This is the left arm of a small seated figure that stands on a shelf and glows. It is an ornament and doesn't move, but children will pull on it.

Datum: figure's axis at the floor; x left, y back, z up, mm.

- Belly: a ball of radius 48 about z 38, y scaled 0.76. The arm must seem to grow out of it.
- Outer face: centred on (50.8, -4.5, 54.8), facing 20.5° upward; the hand points forward and down.
- Opening in the belly: 10.6 high, from y -7.1 back to the joint at y 0, cut square to that outer face and 11 deep from it. Its middle lies 0.5 up the face from the face's centre.
- Inside, two faces 1.6 apart, at y -1.9 and -0.3, grip the arm round a 2.5 screw at x 35.2, z 49.5.
- Load: 50 N down at the fingertips.
- The arm stays within x 60.
- 5,000 a year.

A pull at the fingertips acts about 20 mm ahead of the screw: 50 × 20 = 1,000 N·mm of twist. A flat tab would leave all of that to one small screw joint. The tab is therefore a channel: a 1.6 mm web that the two faces grip, and two 1.2 mm flanges that make it 6.5 mm long in the opening. Its ends push back with about 150 N each, which needs a pull test.

The arm itself is an oval slab, 37 by 18.5 by 11 mm, drooping 29°. It is moulded in diffusing PC, which glows and bends before it breaks. A core from the belly's side hollows it to a 2 mm skin, so most of the slab doesn't sink. The wall is 3.6 at the hand's end, though, which stands clear of the belly. That end sets last and may sink, so the mould's gate belongs there, where holding pressure reaches it before the thinner skin sets. The tab's web, too, is about 1.85 mm thick where it meets that skin, and a rib there should have some 60% of the skin, or 1.2 mm. It will probably leave a shallow sink mark on the outer face. Longer holding pressure lessens both marks, which must be judged on the first mouldings.

The root is cut to the belly's curve with 0.15 mm of play. A small cove runs round it and fades out where the hand leaves the belly. Chamfers on the tab's tip lead it in.

The model, in build123d:

```python
"""Left arm."""

import functools
import math
from build123d import *

WALL, THIN_WALL, RIB = 2, 1.6, 1.2  # shells, inner frames, ribs
DRAFT, RIB_DRAFT = 1, 0.5
PLAY = 0.15
CLEAR_D = 2.8
BOSS_D = 5.5
BELLY_R, BELLY_Z, BELLY_DEPTH = 48, 38, 0.76  # the back is like the front
SEAT_Z, SEAT_R, SEAT_SLOPE, SEAT_FLAT = 3.7, 13, 3, 1
ARM_AT, ARM_SPLAY = (50.8, -4.5, 54.8), 20.5
ARM_L, ARM_W, ARM_T, ARM_DROOP, ARM_EDGE_R, PALM_R = 37, 18.5, 11, 29, 2.5, 1.5
BLEND_H, BLEND_W, BLEND_LAND = 2, 1.4, 0.9  # the arm's root blends into the belly, and ends in a land
BLEND_SPAN, BLEND_STEP = (-120, 105), 15  # degrees round the arm, from its rear end
TAB_Y, TAB_RISE, TAB_W, TAB_REACH = -1.1, 0.5, 10, 16.5  # the tab that a shoulder screw passes through
KEY_L, KEY_DEPTH = 6.5, 11  # two flanges make a channel of the tab, and key the arm against twist


def tan(angle):
    return math.tan(math.radians(angle))


UP = Vector(0, 0, 1)


def flare(length):
    return 2 * length * tan(RIB_DRAFT)


def reach(room, at, way):
    """How far the wall of room lies from at."""
    return max((point - Vector(at)).dot(way) for point, _ in room.find_intersection_points(Axis(at, way)))


def oval_turn(profile):
    """A half section turned about z and flattened to the trunk's oval."""
    with BuildPart() as ring:
        with BuildSketch(Plane.YZ):
            add(profile)
        revolve(axis=Axis.Z)
    return ring.part.solid().transform_geometry(Matrix([[1, 0, 0, 0], [0, BELLY_DEPTH, 0, 0], [0, 0, 1, 0], [0, 0, 0, 1]]))


def belly_profile(inset=0.0):
    z, top = SEAT_Z + inset, BELLY_Z + BELLY_R - 5
    with BuildSketch() as profile:
        with Locations((0, BELLY_Z)):
            Circle(BELLY_R - inset)
        Polygon((0, z), (SEAT_FLAT, z), (60, z + (60 - SEAT_FLAT) * tan(SEAT_SLOPE)), (60, top), (0, top), align=None, mode=Mode.INTERSECT)
        fillet(profile.vertices().filter_by(lambda v: v.X > 10 and v.Y < BELLY_Z / 2), SEAT_R - inset)
    return profile.sketch


@functools.cache
def belly(inset=0.0):
    return oval_turn(belly_profile(inset))


def arm_plane(side):
    """The outer face of the left (1) or right (-1) arm."""
    x, y, z = ARM_AT
    return Plane((side * x, y, z), x_dir=(0, side, 0), z_dir=(side, 0, tan(ARM_SPLAY)))


def arm_oval(near, far, more=0.0, hand=0.0):
    """The arm's outline between two depths under its outer face, z = 0; x runs backward."""
    with BuildPart() as oval:
        for depth in (near, far):
            grown = (depth - ARM_T / 2) * tan(DRAFT) + more
            with BuildSketch(Plane.XY.offset(-depth)):
                with Locations(Rot(Z=ARM_DROOP) * Pos(hand, 0)):
                    Ellipse(ARM_L / 2 + grown - hand, ARM_W / 2 + grown)
        loft(ruled=True)
    return oval.part


def arm_slab(inset=0.0):
    """Inside, the wall is thicker at the hand, which stands off the belly."""
    with BuildPart() as slab:
        add(arm_oval(inset, ARM_T + inset, -inset, 0.4 * inset))
        fillet(slab.edges().group_by(Axis.Z)[-1], max(ARM_EDGE_R - inset, 1))
        if not inset:
            fillet(slab.edges().group_by(Axis.Z)[0], PALM_R)
    return slab.part


def shoulder(gap):
    """The trunk as the left arm meets it."""
    return arm_plane(1).location.inverse() * belly(-gap)


def arm_blend():
    """The cove round the arm's root; at both ends it sinks into the side, where the hand leaves the belly."""
    trunk, (first, last) = shoulder(PLAY), BLEND_SPAN
    sections = []
    for angle in range(first, last + 1, BLEND_STEP):
        way = Vector(1, 0, 0).rotate(Axis.Z, angle)
        sunk = (BLEND_W + 2 * PLAY) * ((2 * angle - first - last) / (last - first)) ** 6
        side = Vector(way.X * ARM_L / 2, way.Y * ARM_W / 2) - way * sunk
        plane = Plane(side.rotate(Axis.Z, ARM_DROOP), x_dir=way.rotate(Axis.Z, ARM_DROOP), z_dir=way.rotate(Axis.Z, ARM_DROOP - 90))
        root, rim = (reach(trunk, plane.from_local_coords((u, 0)), UP) + BLEND_LAND for u in (0, BLEND_W))
        with BuildSketch(plane) as section:
            with BuildLine():
                cove = Bezier((-PLAY, root + BLEND_H), (0, root), (BLEND_W, rim))
                Polyline(cove @ 1, (BLEND_W, rim - WALL), (-WALL / 4, rim - WALL), (-WALL / 4, root + BLEND_H), cove @ 0)
            make_face()
        sections.append(section.sketch)
    with BuildPart() as blend:
        loft(sections)
    return blend.part


TAB_AT = Vector(TAB_Y - ARM_AT[1], TAB_RISE, -TAB_REACH)


@functools.cache
def make_left_arm():
    with BuildPart() as arm:
        add(arm_slab())
        add(arm_blend())
        add(arm_slab(WALL), mode=Mode.SUBTRACT)
        add(shoulder(PLAY), mode=Mode.SUBTRACT)
        with BuildPart() as tab:
            for z in (-WALL / 2, -TAB_REACH - BOSS_D * 3 / 4):
                with BuildSketch(Plane.XY.offset(z)):
                    with Locations((TAB_AT.X, TAB_AT.Y)):
                        Rectangle(THIN_WALL + flare(z + TAB_REACH), TAB_W + flare(z + TAB_REACH))
            loft(ruled=True)
            chamfer(tab.edges().group_by(Axis.Z)[0].filter_by(Axis.X), 3)
            with Locations(Plane(TAB_AT, z_dir=(1, 0, 0))):
                Cylinder(CLEAR_D / 2, 2 * THIN_WALL, mode=Mode.SUBTRACT)
        for side in (-1, 1):
            with BuildPart() as flange:
                length = KEY_L - THIN_WALL / 2
                for z in (-WALL / 2, -KEY_DEPTH):
                    with BuildSketch(Plane.XY.offset(z)):
                        with Locations((TAB_AT.X - length / 2, TAB_AT.Y + side * (TAB_W - RIB) / 2)):
                            Rectangle(length + flare(z + TAB_REACH), RIB + flare(z + TAB_REACH))
                loft(ruled=True)
                chamfer(flange.edges().group_by(Axis.Z)[0].sort_by(Axis.X)[0], 1)
    return arm.part


result = make_left_arm()
```
